Please design the lifting handle for a round wooden tray; each tray has two, so 40,000 a year. It bridges a notch in the rim and has to look at home on an old cask.

Measure from the tray's axis and the notch's floor. The rim's wall runs from radius 214.5 to 228.5. The notch is 28 mm deep, and its ends are radial planes 32° apart. Each end has two pilot holes for 3 mm screws, square to it, at radius 221.75 and heights 6 and 16.5. The screw heads are 8 mm wide and 1.8 mm high.

A loose divider turns inside the rim and sweeps out to radius 213.6. Nothing may stand more than 2 mm outside the rim, or more than 5 mm above it.

Four fingers go underneath: 95 mm long, 22 mm high. The worst pull is 120 N upward, spread over a hand at least 80 mm wide. Hands are sometimes damp.

A 120 N pull on a slim bow calls for steel. I use S235 strip, 13.5 × 3 mm, made in a progressive die, tumbled and powder coated black. Taken as a beam on 119 mm with free ends, it sees 60 × (59.7 − 20) / 20.25 = 118 MPa, against 141 MPa allowed at 0.6 of yield. The slotted legs still need a test.

The grip follows the rim from radius 215 to 228.5: flush outside, and 1.4 mm clear of the divider. Its top is 29.5 mm above the notch's floor, which leaves 26.5 mm for fingers and about 110 mm between the screw heads.

The legs turn down with a 2.4 mm inside radius and lie flat on the radial ends. These form a wedge, so an error in the legs' spacing moves the handle in or out until both seat. The screw holes are therefore slots, 6 mm along the radius and 3.4 mm high.

The model, in FreeCAD:

```python
"""Handle."""

import math

import FreeCAD as App
import Part
from FreeCAD import Vector

RIM_R = 228.5
NOTCH_ARC = 32
NOTCH_H = 28
HANDLE_W, HANDLE_T, HANDLE_BEND, HANDLE_CORNER, HANDLE_RISE = 13.5, 3, 2.4, 1.5, 1.5
HANDLE_R = RIM_R - HANDLE_W / 2
GRIP_RI, GRIP_RO = HANDLE_R - HANDLE_W / 2, HANDLE_R + HANDLE_W / 2
HANDLE_H, KNEE_R = NOTCH_H + HANDLE_RISE, HANDLE_BEND + HANDLE_T
SCREW_ZS = (6, 16.5)
EYE_W, EYE_L = 3.4, 6  # slots across the legs: the handle slides into the notch's wedge until both legs seat


def by_notch_end(radius, inset, end=1):
    """A point in plan, so far from one end of the notch (1 or -1) toward its middle."""
    a = math.radians(NOTCH_ARC / 2)
    return Vector(
        radius * math.cos(a) + inset * math.sin(a),
        end * (radius * math.sin(a) - inset * math.cos(a)),
        HANDLE_H,
    )


def knee_middle(radius):
    """The middle of a knee's arc, from the side."""
    d = radius * math.sqrt(0.5)
    return Vector(GRIP_RI, -KNEE_R + d, HANDLE_H - KNEE_R + d)


def eye(z):
    """A screw's slot through a leg."""
    r = EYE_W / 2
    x1, x2 = HANDLE_R - EYE_L / 2 + r, HANDLE_R + EYE_L / 2 - r
    a, b = Vector(x1, 0, z - r), Vector(x2, 0, z - r)
    c, d = Vector(x2, 0, z + r), Vector(x1, 0, z + r)
    outline = [
        Part.LineSegment(a, b),
        Part.Arc(b, Vector(x2 + r, 0, z), c),
        Part.LineSegment(c, d),
        Part.Arc(d, Vector(x1 - r, 0, z), a),
    ]
    face = Part.Face(Part.Wire([g.toShape() for g in outline]))
    return face.extrude(Vector(0, -HANDLE_T, 0))


# from the side: a leg and its knee
outer_foot = Vector(GRIP_RI, 0, 0)
outer_bend = Vector(GRIP_RI, 0, HANDLE_H - KNEE_R)
outer_top = Vector(GRIP_RI, -KNEE_R, HANDLE_H)
inner_top = Vector(GRIP_RI, -KNEE_R, HANDLE_H - HANDLE_T)
inner_bend = Vector(GRIP_RI, -HANDLE_T, HANDLE_H - KNEE_R)
inner_foot = Vector(GRIP_RI, -HANDLE_T, 0)
side = [
    Part.LineSegment(outer_foot, outer_bend),
    Part.Arc(outer_bend, knee_middle(KNEE_R), outer_top),
    Part.LineSegment(outer_top, inner_top),
    Part.Arc(inner_top, knee_middle(HANDLE_BEND), inner_bend),
    Part.LineSegment(inner_bend, inner_foot),
    Part.LineSegment(inner_foot, outer_foot),
]
leg = Part.Face(Part.Wire([g.toShape() for g in side])).extrude(Vector(HANDLE_W, 0, 0))
corners = [
    e
    for e in leg.Edges
    if all(abs(v.Z) < 1e-6 for v in e.Vertexes) and abs(e.Length - HANDLE_T) < 1e-6
]
leg = leg.makeFillet(HANDLE_CORNER, corners)
for z in SCREW_ZS:
    leg = leg.cut(eye(z))
other_leg = leg.mirror(Vector(0, 0, 0), Vector(0, 1, 0))
leg = leg.rotated(Vector(0, 0, 0), Vector(0, 0, 1), NOTCH_ARC / 2)
other_leg = other_leg.rotated(Vector(0, 0, 0), Vector(0, 0, 1), -NOTCH_ARC / 2)

# from above: the grip, from knee to knee
inner_start, inner_end = by_notch_end(GRIP_RI, KNEE_R, -1), by_notch_end(GRIP_RI, KNEE_R)
outer_start, outer_end = by_notch_end(GRIP_RO, KNEE_R), by_notch_end(GRIP_RO, KNEE_R, -1)
plan = [
    Part.Arc(inner_start, Vector(GRIP_RI, 0, HANDLE_H), inner_end),
    Part.LineSegment(inner_end, outer_start),
    Part.Arc(outer_start, Vector(GRIP_RO, 0, HANDLE_H), outer_end),
    Part.LineSegment(outer_end, inner_start),
]
grip = Part.Face(Part.Wire([g.toShape() for g in plan])).extrude(Vector(0, 0, -HANDLE_T))

result = grip.multiFuse([leg, other_leg]).removeSplitter()
Part.show(result)
```
